- Cylinder of a hole cutter that takes a disc out of a 711 mm pipe with a 20 mm wall.
- Carries twelve carbide tips, 8 mm thick and about 30 mm high, whose edges must stand 8 to 9 mm below it. Together they cut a groove from 343 to 373 mm diameter, and the cylinder must follow into it.
- Upper end fits a steel back disc with a spigot 349.9 mm across and 12 mm long.
- The teeth go 77 mm below the pipe's crown before the disc is free.
- Torque 3,500 N m. At first contact only two teeth may carry it.
- Chips must get away from the edges. Wet in gas and sea water.
- 2 per year.

The groove is 15 mm wide, and the shell has to run inside it without rubbing. A wall of 8 mm at 366 mm outside leaves 3.5 mm on each side.

Boring this out of a solid ring would waste nearly all the steel. I laser-cut the strip flat with its gullets, roll it, weld one seam and turn it true all over. S355 rolls and welds well and takes brazed carbide.

Each of the twelve gullets is 22 mm deep and 10 degrees wide, about 31 mm. One wall backs a tip; the rest is chip room. The teeth between them are about 62 mm wide. If two carry the whole torque, each takes 9.8 kN, which bends its root to about 59 MPa.

The shell is 212 mm long. Twelve of that sit on the back's spigot. When the disc comes free, about 130 mm of room remains above the pipe's crown.

The part in FreeCAD (millimetres):

```python
"""Cutter shell."""

import math
import FreeCAD as App
import Part
from FreeCAD import Vector

CUTTER_D = 373
CUTTER_SHELL_D = 366
CUTTER_WALL = 8
CUTTER_H = 200
BACK_SPIGOT = 12
CUTTER_TEETH = 12
GULLET_ANGLE = 10
GULLET_H = 22


def polar(r, degrees):
    return Vector(r * math.cos(math.radians(degrees)), r * math.sin(math.radians(degrees)), 0)


TOOTH_ANGLES = [360 * (k + 0.5) / CUTTER_TEETH for k in range(CUTTER_TEETH)]


def sleeve(bore, d, length):
    return Part.makeCylinder(d / 2, length).cut(Part.makeCylinder(bore / 2, length))


part = sleeve(CUTTER_SHELL_D - 2 * CUTTER_WALL, CUTTER_SHELL_D, CUTTER_H + BACK_SPIGOT)

gullets = []
for a in TOOTH_ANGLES:
    points = [polar(100, a - GULLET_ANGLE), polar(CUTTER_D, a - GULLET_ANGLE), polar(CUTTER_D, a), polar(100, a)]
    profile = Part.Face(Part.makePolygon(points + points[:1]))
    gullets.append(profile.extrude(Vector(0, 0, GULLET_H)))

result = part.cut(gullets).removeSplitter()
Part.show(result)
```
